Two tealight flames, 118 mm apart, warm a stainless pan from below, and this part must even out their heat so that food doesn't scorch. From the underside of the pan's floor as datum, the flat is about 281 × 200 mm, with sides bowed to a 984 mm radius and corners of 21 mm radius, and turns up into the wall with an 11 mm outer radius; a 0.6 mm steel skin covers the part from below and is welded to the pan 50° up that radius. Floor, spreader and skin together may be up to 6 mm thick, the pan also goes on hobs and in dishwashers, and 30,000 are needed a year.

Sideways conduction is what counts. Aluminium 1050 at 3.04 mm conducts over 50 times as much along the floor as the 0.76 mm stainless above it (3.04 × 225 against 0.76 × 16). Floor, plate and skin come to 4.4 mm. The plate adds about 0.48 kg.

An air gap would throttle the heat, so the plate has to touch both skins everywhere. It is blanked from 3.42 mm sheet and struck hot between them, until it flows out to fill the room and bonds to both. Its edge therefore follows the pan's radius on top and the skin's curve below, and rises round the floor to an outline of about 297 × 216 mm.

The aluminium stops 1 mm under the skin's rim, clear of the weld that seals it from the dishwasher.

The model, in OpenSCAD:

```openscad
/*
Heat spreader. As struck: the aluminium fills the room between the cap (the steel skin) and the pan, to just under the cap's rim.

z = 0 is the aluminium's underside; the brief's datum, the underside of the pan's floor, lies at z = spreader_t.
*/

$fn = 96;

pan_length = 312;
pan_width = 231;
pan_bow = 1000;
pan_corner = 37;
wall_height = 62.5;
wall_draft = 5;
floor_r = 11;
spreader_t = 3.04;
cap_t = 0.61;
// the cap ends so many degrees up the floor's radius
cap_seam = 50;
cap_slope = 60;
cap_r = 9;
seam_land = 1; // the aluminium stops so far under the cap's rim, clear of its weld
heel = wall_height * tan(wall_draft);
floor_in = heel + floor_r * tan(45 - wall_draft / 2);
cap_height = cap_t + spreader_t + floor_r * (1 - cos(cap_seam));

// The bowed sides are struck from (-bow_x, 0) and (0, -bow_y), the round corner from (corner_x, corner_y)
bow_x = pan_bow - pan_length / 2;
bow_y = pan_bow - pan_width / 2;
span = norm([bow_x, bow_y]);
reach = sqrt(pow(pan_bow - pan_corner, 2) - pow(span / 2, 2));
corner_x = reach * bow_y / span - bow_x / 2;
corner_y = reach * bow_x / span - bow_y / 2;
// Directions from the sides' centres to the points where they meet the corner
end_turn = atan2(corner_y, corner_x + bow_x);
side_turn = atan2(corner_y + bow_y, corner_x);

// Points of an arc from angle a to angle b, without its last point
function arc(centre, r, a, b, steps) = [
    for (i = [0 : steps - 1])
        let (t = a + (b - a) * i / steps)
            centre + r * [cos(t), sin(t)]
];

// The pan's plan, grown by out all round.
function plan(out) =
    let (bow = pan_bow + out, corner = pan_corner + out, steps = $fn / 2)
    concat(
        arc([-bow_x, 0], bow, -end_turn, end_turn, steps),
        arc([corner_x, corner_y], corner, end_turn, side_turn, steps),
        arc([0, -bow_y], bow, side_turn, 180 - side_turn, steps),
        arc([-corner_x, corner_y], corner, 180 - side_turn, 180 - end_turn, steps),
        arc([bow_x, 0], bow, 180 - end_turn, 180 + end_turn, steps),
        arc([-corner_x, -corner_y], corner, 180 + end_turn, 180 + side_turn, steps),
        arc([0, bow_y], bow, 180 + side_turn, 360 - side_turn, steps),
        arc([corner_x, -corner_y], corner, 360 - side_turn, 360 - end_turn, steps)
    );

slope = tan(cap_slope);
top = cap_height - cap_t - seam_land;
rim = floor_r * sin(cap_seam) - floor_in - seam_land / slope;
foot = rim - top / slope;
bend = (cap_r - cap_t) * tan(cap_slope / 2); // from the foot of the slope to the ends of its radius
lip = sqrt(pow(floor_r, 2) - pow(spreader_t + floor_r - top, 2)) - floor_in;
lip_turn = asin((top - spreader_t - floor_r) / floor_r);

// The edge's section, drawn as (out from the plan, z)
edge = concat(
    arc([-floor_in, spreader_t + floor_r], floor_r, -90, lip_turn, $fn / 4),
    [[lip, top], [rim, top]],
    arc([foot - bend, cap_r - cap_t], cap_r - cap_t, cap_slope - 90, -90, $fn / 4),
    [[foot - bend, 0]]
);

// Joins the plans at every point of the section, from the upper face round the edge to the underside
module spreader() {
    rings = [for (p = edge) [for (q = plan(p[0])) [q[0], q[1], p[1]]]];
    n = len(rings[0]);
    last = len(rings) - 1;

    polyhedron(
        points = [for (ring = rings) each ring],
        faces = concat(
            [[for (j = [n - 1 : -1 : 0]) j]],
            [
                for (k = [0 : last - 1], j = [0 : n - 1])
                    let (next = (j + 1) % n)
                        [k * n + j, k * n + next, (k + 1) * n + next, (k + 1) * n + j]
            ],
            [[for (j = [0 : n - 1]) last * n + j]]
        ),
        convexity = 4
    );
}

spreader();
```
